Rain runs over the control panel of a lawn robot. Under the panel, the deck has a large opening to the electronics; this part keeps water out of it.

Datum: x = 0 at the middle of the panel's rear partition, forward positive; y = 0 on the centre line.
- Panel edge to seal against: 2.3 mm wall, outer face at x 99 and y ±55, front corner radius 13; at the rear, the partition, 2 mm thick
- Gap between that edge and the deck: 1.3 mm, set by the panel's bosses
- A dam on the deck, 2.5 mm high, outer faces at x 3.6 and 94.4 and y ±49.9
- Hinge supports behind end at x −3
- Splashing water, sun at the edges
- The four panel screws are small: the panel must not bow
- 20,000 a year

A 1.3 mm gap under a thin moulded edge calls for something very soft. Solid rubber would bow the panel between its four screws, so I take closed-cell EPDM sponge, 2 mm thick. It is squeezed by 35%, which closes it against splashes at low force.

The shape is a flat closed ring, cut from sheet with a steel-rule die. Its inner edge, 91 × 100 mm, drops round the dam, so it locates itself and cannot creep inward.

The strip is 6 mm wide at the rear and sides and 5.5 in front. That puts the panel's wall well inside the strip, with 1 mm of sponge showing outside it, and leaves room for errors in placing. At the rear it ends at x −2.5, just short of the hinge supports.

The part in build123d (millimetres):

```python
"""Console gasket. The middle of the panel's rear partition, x = 0 in the brief, lies at x = 24 here."""

import math
from build123d import *

CONSOLE_GASKET = 2
CONSOLE_RIB = 24


def outline(corners, z=0, grow=0):
    """A closed wire through corners (x, y, radius), counter-clockwise, moved outward by grow."""
    turns = []
    for before, corner, after in zip(corners[-1:] + corners[:-1], corners, corners[1:] + corners[:1]):
        p = Vector(corner[0], corner[1], z)
        a, b = (p - Vector(*before[:2], z)).normalized(), (Vector(*after[:2], z) - p).normalized()
        mitre = Vector(a.Y + b.Y, -a.X - b.X) / (1 + a.dot(b))
        p, side = p + mitre * grow, math.copysign(1, a.cross(b).Z)
        r = max(corner[2] + side * grow, 0.3) if len(corner) > 2 and corner[2] else 0
        run = r * abs(a.cross(b).Z) / (1 + a.dot(b))
        turns.append((p - a * run, p - (mitre - mitre.normalized()) * (side * r), p + b * run, r))
    edges = []
    for (start, middle, end, r), following in zip(turns, turns[1:] + turns[:1]):
        edges += [Edge.make_three_point_arc(start, middle, end)] if r else []
        edges.append(Edge.make_line(end, following[0]))
    return Wire(edges)


def console_gasket_outlines():
    rear, edge = CONSOLE_RIB - 2.5, CONSOLE_RIB + 3.5
    return [(rear, -56, 2), (124, -56, 14), (124, 56, 14), (rear, 56, 2)], [(edge, -50, 2), (118.5, -50, 8), (118.5, 50, 8), (edge, 50, 2)]


outer, inner = console_gasket_outlines()
with BuildPart() as gasket:
    extrude(Face(outline(outer), [outline(inner)]), CONSOLE_GASKET, dir=(0, 0, 1))

result = gasket.part
```
